300,000 a year, the same part for the left and right side of a small two-wheeled toy robot.

- Purpose: stops the robot from tipping forward when it stands still.
- Body: a flat vertical side wall with a hexagon socket, 4.2 mm across flats and 3.2 mm deep. One corner of the hexagon points forward and down, 57 degrees below horizontal.
- Floor: 16.9 mm below the socket's centre. The foot should touch it about 9 mm ahead of that centre.
- Wheel: a ring turns 10.5 mm out from the wall; stay clear of it.
- Load: 15 N upward at the toe, when a child leans on the robot's head.
- A child pushes it in without tools. It must not turn under load, and must come out again.

The load wants to turn the foot in its socket: 15 N at 9.3 mm is 140 N mm. A round peg would rely on friction, so the foot has a hexagon key. Its body is 4.1 mm across flats and sees about 11 MPa in torsion, well within ABS. Lands on three of the flats take up the play and grip, and the foot still pulls out by hand.

One corner of the key points along the foot. A straight foot, 17 mm from key to toe centre, then drops to the floor at 57 degrees and lands 9.3 mm ahead. The toe is round, with a 2.6 mm radius, so it rests on the floor without catching when the body rocks.

The foot is 3 mm thick, which leaves 7.5 mm to the wheel. Its outline is symmetrical about its length, so the same piece turned over serves the other side. The mould parts on the inner face, with no slide.

CAD program (CadQuery, mm):

```python
"""Foot. Inner face on z = 0, the peg at the origin, the toe toward -x."""

import math

import cadquery as cq

DRAFT = 1
GRIP = 3  # the longest seat that one mould half forms without draft
BITE, PEG_ROOM = 0.1, 0.1  # across: the lands over the hole, and the peg between them under it
LAND_W, LAND_L, LAND_RAMP = 0.7, 1.8, 0.4
LEAD_IN = 0.3
EDGE = 0.3
KEY_FLATS = 4.2  # hexagon pegs in hexagon sockets
FOOT_R = 2.6
FOOT_T = 3
FOOT_L = 17
FOOT_ROOT_R = 3.6


def hex_peg(flats, length, lead_in=LEAD_IN):
    """A hexagon peg along +z, corners on x, with a lead-in at its tip."""
    return (
        cq.Workplane("XY")
        .polygon(6, flats / math.cos(math.pi / 6))
        .extrude(length)
        .faces(">Z")
        .edges()
        .chamfer(lead_in)
    )


def land_profile(d, start, end):
    """(radius, z) points of a land for a hole of d, with a ramp at either end that isn't at z = 0."""
    crest, foot = (d + BITE) / 2, d / 2 - PEG_ROOM
    return [(foot, max(start - LAND_RAMP, 0)), (crest, start), (crest, end), (foot, end + LAND_RAMP)]


def push_key(flats, length, spans=((0, LAND_L),)):
    """The peg for a hexagon socket, with lands on every other flat."""
    key = hex_peg(flats - PEG_ROOM, length)
    for span in spans:
        land = cq.Workplane("XZ").polyline(land_profile(flats, *span)).close().extrude(LAND_W, both=True)
        for angle in (30, 150, 270):
            key = key.union(land.rotate((0, 0, 0), (0, 0, 1), angle))
    return key


neck_x = -math.sqrt(FOOT_ROOT_R**2 - FOOT_R**2)  # where the root circle meets the straight sides

foot = (
    cq.Workplane("XY")
    .moveTo(neck_x, -FOOT_R)
    .threePointArc((FOOT_ROOT_R, 0), (neck_x, FOOT_R))
    .lineTo(-FOOT_L, FOOT_R)
    .threePointArc((-FOOT_L - FOOT_R, 0), (-FOOT_L, -FOOT_R))
    .close()
    .extrude(FOOT_T, taper=DRAFT)
    .faces(">Z")
    .edges()
    .fillet(EDGE)
    .union(push_key(KEY_FLATS, GRIP).rotate((0, 0, 0), (1, 0, 0), 180))
)

result = foot
```
